A quadcopter stands on four of these, 8,000 a year. Measure from the underside of the arm, which must be 20 mm above the floor. An M3 screw comes down through the arm and enters the leg by 5 mm.

A soft foot snaps onto the lower end. Its sole is 2 mm thick. Above that is a pocket of 3.35 mm bore and 1.65 mm depth, then a lip of 3 mm bore, 1.2 mm high; the foot is 6 mm across. It must stay on in grass, yet come off by hand. In a bad landing one leg takes 65 N along its axis.

With the 2 mm sole, an 18 mm leg makes up the height. I turn it in 6061-T6 from 5 mm bar, which leaves 1 mm of wall round the M3 thread, and anodise it red.

The foot's shape settles the lower end. A head 3.6 mm across and 1.5 mm long is 0.25 mm larger than the pocket, so the rubber grips it. Behind the head a 3 mm neck, also 1.5 mm long, takes the lip with a little room along the axis. The head stands 0.3 mm proud of the neck all round: enough to catch, and little enough to pull off. A small chamfer leads it in. Then the full 5 mm shoulder begins, on which the foot's rim can bear when the sole is squeezed.

The neck is the weakest section: 65 N on 7.1 mm² is 9 MPa. The upper end is tapped for 8 mm in a 9.5 mm hole, so the screw never bottoms.

The model, in CadQuery:

```python
"""Leg, upright, with the middle of its lower end at the origin; the underside of the arm is at z = 18."""

import cadquery as cq

M3 = 3
LEG_L = 18
POST_D, POST_EDGE = 5, 0.3
POST_THREAD, POST_DRILL, POST_DRILL_DEPTH = 8, 2.5, 9.5
SPIGOT_D, SPIGOT_L, NECK_D, NECK_L = 3.6, 3, 3, 1.5

leg = (
    cq.Workplane("XZ")
    .polyline([
        (0, 0), (SPIGOT_D / 2 - POST_EDGE, 0), (SPIGOT_D / 2, POST_EDGE), (SPIGOT_D / 2, SPIGOT_L - NECK_L),
        (NECK_D / 2, SPIGOT_L - NECK_L), (NECK_D / 2, SPIGOT_L), (POST_D / 2, SPIGOT_L),
        (POST_D / 2, LEG_L - POST_EDGE), (POST_D / 2 - POST_EDGE, LEG_L), (0, LEG_L),
    ])
    .close()
    .revolve(360, (0, 0), (0, 1))
    .faces(">Z")
    .workplane(origin=(0, 0, LEG_L))
    .cboreHole(POST_DRILL, M3, POST_THREAD, POST_DRILL_DEPTH)
)

result = leg
```
